Inside a robot's turning forearm, a standing tube must keep a 26 mm torch cable, which needs 50 mm of clear width, apart from a flat cable coiled round the outside, whose inner face tightens to 56 mm diameter. From the tube's rear end, a quad ring in a fixed flange surrounds it at 9 to 11.5 mm and an M3 screw tip at 4.5 mm stops it turning; at the front, a plastic bush of 53.8 mm bore from 247.5 to 255.5 mm and a quad ring just ahead of it turn round the tube by ±150° at up to 470°/s, and the bore they sit in ends at 264 mm. The flat cable slides on the tube at every move; 3,000 tubes are needed yearly.

Between 50 mm inside and 56 mm outside there is room for a wall of less than 3 mm. Drawn 6061 tube of 53.975 mm with a 1.6 mm wall fits: it leaves 50.8 mm clear and about 1 mm under the tightest coil. So the tube is sawn to 262.5 mm, and little more needs cutting.

Drawn tube isn't round or smooth enough to run in a bush and a seal. The front 17 mm is therefore turned to 53.7 mm, which gives 0.1 mm of play in the bush. The last 2 mm tapers to 52.5 mm so that the nose enters the quad ring without cutting it. At full speed the rubbing speed is only 8.2 rad/s × 0.027 m = 0.22 m/s.

The tail's surface stays as drawn, since its seal doesn't turn. One 3.4 mm hole through the wall, 4.5 mm from the end, takes the screw's tip. In its seat the flange's quad ring narrows to 56.8 − 2 × 1.78 = 53.24 mm, and a square sawn edge of 53.975 mm would cut it as the flange is pushed on. The last 2 mm at the rear therefore tapers to 52.5 mm as at the nose, and the hole's outer edge is rounded to a radius of 0.4 mm, since the ring crosses it too. A PTFE coat lets the flat cable slide.

The part in CadQuery (millimetres):

```python
"""Guide pipe, along z: its rear end lies at z = 48.5, its front end at z = 311. The forearm's bush and quad ring turn round its turned nose."""

import cadquery as cq

CLEAR = {3: 3.4, 4: 4.5, 5: 5.5, 6: 6.6, 8: 9, 10: 11}
PIPE_SEAL = (53.7, 1.78, 56.8)
PIPE = 53.975
PIPE_WALL = 1.6
PIPE_ENDS = (48.5, 311)
PIPE_NOSE = 294
PIPE_KEY_AT = 53
# Both ends taper, so that they enter their quad rings without cutting them
GUIDE_PIPE = [
    (PIPE_SEAL[0] - 1.2, PIPE_ENDS[0]),
    (PIPE, PIPE_ENDS[0] + 2),
    (PIPE, PIPE_NOSE),
    (PIPE_SEAL[0], PIPE_NOSE),
    (PIPE_SEAL[0], PIPE_ENDS[1] - 2),
    (PIPE_SEAL[0] - 1.2, PIPE_ENDS[1]),
]
PIPE_BORE = PIPE - 2 * PIPE_WALL
PIPE_KEY_ROUND = 0.4  # of the hole's outer edge, which the flange's quad ring crosses

pipe = (
    cq.Workplane("XZ")
    .polyline([(d / 2, z) for d, z in [(PIPE_BORE, PIPE_ENDS[0]), *GUIDE_PIPE, (PIPE_BORE, PIPE_ENDS[1])]])
    .close()
    .revolve(360, (0, 0, 0), (0, 1, 0))
)

key_hole = (
    cq.Workplane("XZ", origin=(0, PIPE / 2 + 1, PIPE_KEY_AT))  # from just over the wall
    .circle(CLEAR[3] / 2)
    .extrude(1 + 2 * PIPE_WALL)
)

result = pipe.cut(key_hole).edges(">Y").fillet(PIPE_KEY_ROUND)
```
